- Larger half of a robot's ankle housing, which holds two crossed servos.
- Datum: pitch axis = z, x down, y fore and aft, mm. The other half begins at z 10.
- Servos: 10.2 behind the axis, 35 ahead, 24.7 wide, 35 thick, 20 mm horns; M2 threads 31.5 ahead, ±8.2 aside, on steps 14.5 either side of the middle, in conical sockets 4.8 wide, 1.5 deep. Pitch servo: at the origin, pointing along x. Roll servo: axis along y at x 48, z 10, pointing toward −z.
- Each reacts with 2.2 N m.
- Shin fork: ears from z −20.5 outward, within 23 of the pitch axis at its height and below; bridge 22 above it; pitch 60° toe up, 30° toe down.
- Foot fork: ears at y ±20.65, 26 wide, round the roll axis; its floor 33 below it, the sole 35 below; roll 35° each way.
- A ribbon 1 x 5 leaves beside the pitch servo's nose, at front or rear by leg; grip it.
- 4,000 a year.

Two boxes make the shape. The upper one runs from z 10 to z −19.6 and turns between the shin's ears. At x 23, just past those ears, the lower one steps out to z −27.15, because the roll servo reaches z −25. Front and back lie at y ±20, 0.65 inside the foot's fork.

PC-ABS, 2 mm walls, moulded with the opening along z. Slides sink the roll servo's screw holes, which run along y.

- Posts with cones enter the pitch servo's sockets and take its torque.
- The roll servo's steps face y, where a cone would lock in the mould. Pads fill the space up to 0.1 from them, and four screws clamp through front and back. If those screws alone held 2.2 N m, each would take 67 N.
- Slots and lead grips are provided at front and rear, so one shell serves either leg.
- Two low ribs cross the front and two the back.

The model, in CadQuery:

```python
"""Ankle shell."""

import math
import cadquery as cq

WALL = 2
DRAFT = 1
RIB_DRAFT = 0.6
RIB = 1.2
PLAY = 0.15  # a side, round a nested part
SERVO_FAR, SERVO_W, SERVO_T = 35, 24.7, 35
LAND_X, LAND_Z = 27, 14.5  # the far end is stepped down for its screws
LAND_HOLES = [(31.5, -8.2), (31.5, 8.2)]
SPIGOT_D, SPIGOT_H, SPIGOT_FLANK = 4.8, 1.3, 10  # the housing's tapered spigots stand in a socket round each hole: 11 MPa at the peak torque
HORN_D = 20
HOUSING = 19.6  # half thickness of a link that holds servos
ANKLE_DROP, ANKLE_OUT = 48, 10
FLEX_W = 5
CLAMP_SLIT, CLAMP_T = 0.8, 1.6  # a slit in a rib squeezes it by a fifth
SERVO_CLAMP = (2.5, 14.9, 136)  # where it is gripped beside a servo's nose, and its heading there
SLOT_W = 11  # twice the depth of a plain notch for a lead; the ankle's notches are 2.4 times as deep
ANKLE_R, ANKLE_HALF, ANKLE_STEP = 17.5, 20, 23
ANKLE_RIBS = [(11, 14.5), (16, 21)]


def lean(height, draft):
    return abs(height) * math.tan(math.radians(draft))


def polar(r, angle):
    return r * math.cos(math.radians(angle)), r * math.sin(math.radians(angle))


def prism(sketch, x, y, z0, z1, draft=DRAFT):
    """The sketch, centred on x and y, extruded from z0 to z1, narrowing by the draft."""
    plane = cq.Plane(origin=(x, y, z0), xDir=(1, 0, 0), normal=(0, 0, z1 - z0))
    return cq.Workplane(plane).placeSketch(sketch).extrude(abs(z1 - z0), taper=draft)


def rod(x, y, d, z0, z1):
    return cq.Workplane("XY", origin=(x, y, min(z0, z1))).circle(d / 2).extrude(abs(z1 - z0))


def post(x, y, d, tip, root, draft=RIB_DRAFT):
    """A boss or core pin, d across at its tip and thicker toward its root."""
    cone = cq.Solid.makeCone(
        d / 2, d / 2 + lean(root - tip, draft), abs(root - tip), cq.Vector(x, y, tip), cq.Vector(0, 0, root - tip)
    )
    return cq.Workplane(obj=cone)


def rib(x0, x1, y0, y1, tip, root):
    """A rib or core blade that has this outline at its tip and thickens toward its root."""
    grow = 2 * lean(root - tip, RIB_DRAFT)
    outline = cq.Sketch().rect(abs(x1 - x0) + grow, abs(y1 - y0) + grow)
    return prism(outline, (x0 + x1) / 2, (y0 + y1) / 2, root, tip, RIB_DRAFT)


def ankle_body(inset=0):
    rim = ANKLE_OUT + bool(inset)
    upper = (
        cq.Sketch()
        .rect(ANKLE_DROP + ANKLE_R - 2 * inset, 2 * (ANKLE_HALF - inset))
        .vertices("<X").fillet(ANKLE_HALF - 1 - inset)
        .reset()
        .vertices(">X").fillet(4 - inset)
    )
    end = ANKLE_DROP + SERVO_W / 2 + 0.7 + WALL
    lower = (
        cq.Sketch()
        .rect(end - ANKLE_STEP - 2 * inset, 2 * (ANKLE_HALF - inset))
        .vertices().fillet(3 - inset)
    )
    pitch_box = (
        prism(upper, (ANKLE_DROP - ANKLE_R) / 2, 0, rim, inset - HOUSING, RIB_DRAFT)
        .faces("<Z").edges().fillet(max(2.5 - inset, 0.5))
    )
    roll_box = (
        prism(lower, (ANKLE_STEP + end) / 2, 0, rim, floor + inset, RIB_DRAFT)
        .faces("<Z").edges().fillet(max(2.2 - inset, 0.2))
    )
    return pitch_box.union(roll_box)


# The outer face of the ankle's lower part, which holds the roll servo.
floor = ANKLE_OUT - (SERVO_FAR + PLAY + WALL)
middle = ankle_body(WALL / 2)

half = ankle_body()
for x0, x1 in ANKLE_RIBS:
    outline = cq.Sketch().rect(x1 - x0, 3).vertices().fillet(1)
    for s in (-1, 1):
        half = half.union(prism(outline, (x0 + x1) / 2, s * (ANKLE_HALF - 0.3), ANKLE_OUT, 2.5 - HOUSING, RIB_DRAFT))
half = half.cut(ankle_body(WALL))

# The notches in the rim, for the roll servo's horns and for the leads
horns = cq.Workplane("XZ", origin=(ANKLE_DROP, 0, ANKLE_OUT)).circle((HORN_D + 1.4) / 2).extrude(25, both=True)
corners = [polar(14, 68), polar(30, 68), polar(30, 112), polar(14, 112), polar(7, 90)]
lead_slot = prism(cq.Sketch().polygon(corners + corners[:1]), 0, 0, ANKLE_OUT + 1, ANKLE_OUT - 2.4 * SLOT_W / 2, 2)
half = half.cut(horns).cut(lead_slot).cut(lead_slot.mirror("XZ"))

# Where a servo lies flat in a housing: ribs at its sides, and two posts with spigots on its lands, which take its screws
flank = SERVO_W / 2 + 0.12
for s in (-1, 1):
    side_rib = rib(20 - RIB / 2, 20 + RIB / 2, s * flank, s * (flank + 6.4), -11, floor + 1)
    half = half.union(side_rib.intersect(middle))
for x, y in LAND_HOLES:
    spigot = post(
        x, y, SPIGOT_D - 2 * lean(SPIGOT_H, SPIGOT_FLANK), SPIGOT_H - LAND_Z, -LAND_Z - 0.2, SPIGOT_FLANK
    )
    half = half.union(post(x, y, 7, -LAND_Z, floor + 1).intersect(middle)).union(spigot)

# A rib across the lead. The ribs of both halves meet on the lead when the housing is closed.
u, v, heading = SERVO_CLAMP
nest = rib(-10, 10, -(SERVO_W + 0.1) / 2, (SERVO_W + 0.1) / 2, floor, 1)
lead_slit = prism(cq.Sketch().rect(CLAMP_T + 1 + 0.08, CLAMP_SLIT + 0.08), 0, 0, 1, -(FLEX_W / 2 + 0.2))
lead_clamp = (
    rib(-CLAMP_T / 2, CLAMP_T / 2, -3.8, 4.8, 0, 1 - HOUSING)
    .cut(lead_slit)
    .rotate((0, 0, 0), (0, 0, 1), heading)
    .translate((u, v, 0))
    .cut(nest)
)
half = half.union(lead_clamp).union(lead_clamp.mirror("XZ"))

for x, y in LAND_HOLES:
    half = half.cut(rod(x, y, 2.3, 0, -SERVO_T / 2)).cut(post(x, y, 4.5, -(LAND_Z + WALL), floor - 1))
half = half.cut(rod(0, 0, HORN_D + 1.4, -10, floor - 1))

# What holds the roll servo: pads on its lands
for x0, x1 in ((-11.7, -4.7), (4.7, 13.4)):
    for s in (-1, 1):
        half = half.union(
            rib(
                ANKLE_DROP + x0, ANKLE_DROP + x1, s * (LAND_Z + 0.1), s * (ANKLE_HALF - 1.4),
                ANKLE_OUT - LAND_X - 0.4, floor + WALL / 2,
            )
        )

# Sunk holes through the ankle's front and back, for the screws in the roll servo's lands
roll_holes = [(ANKLE_DROP + y, ANKLE_OUT - x) for x, y in LAND_HOLES]
half = half.cut(cq.Workplane("XZ").pushPoints(roll_holes).circle(2.3 / 2).extrude(LAND_Z + 3, both=True))
sink = ANKLE_HALF + 1 - (LAND_Z + WALL)
for x, z in roll_holes:
    for s in (-1, 1):
        half = half.cut(
            cq.Workplane(
                obj=cq.Solid.makeCone(
                    4.5 / 2, 4.5 / 2 + lean(sink, RIB_DRAFT), sink,
                    cq.Vector(x, s * (LAND_Z + WALL), z), cq.Vector(0, s, 0),
                )
            )
        )

result = half
```
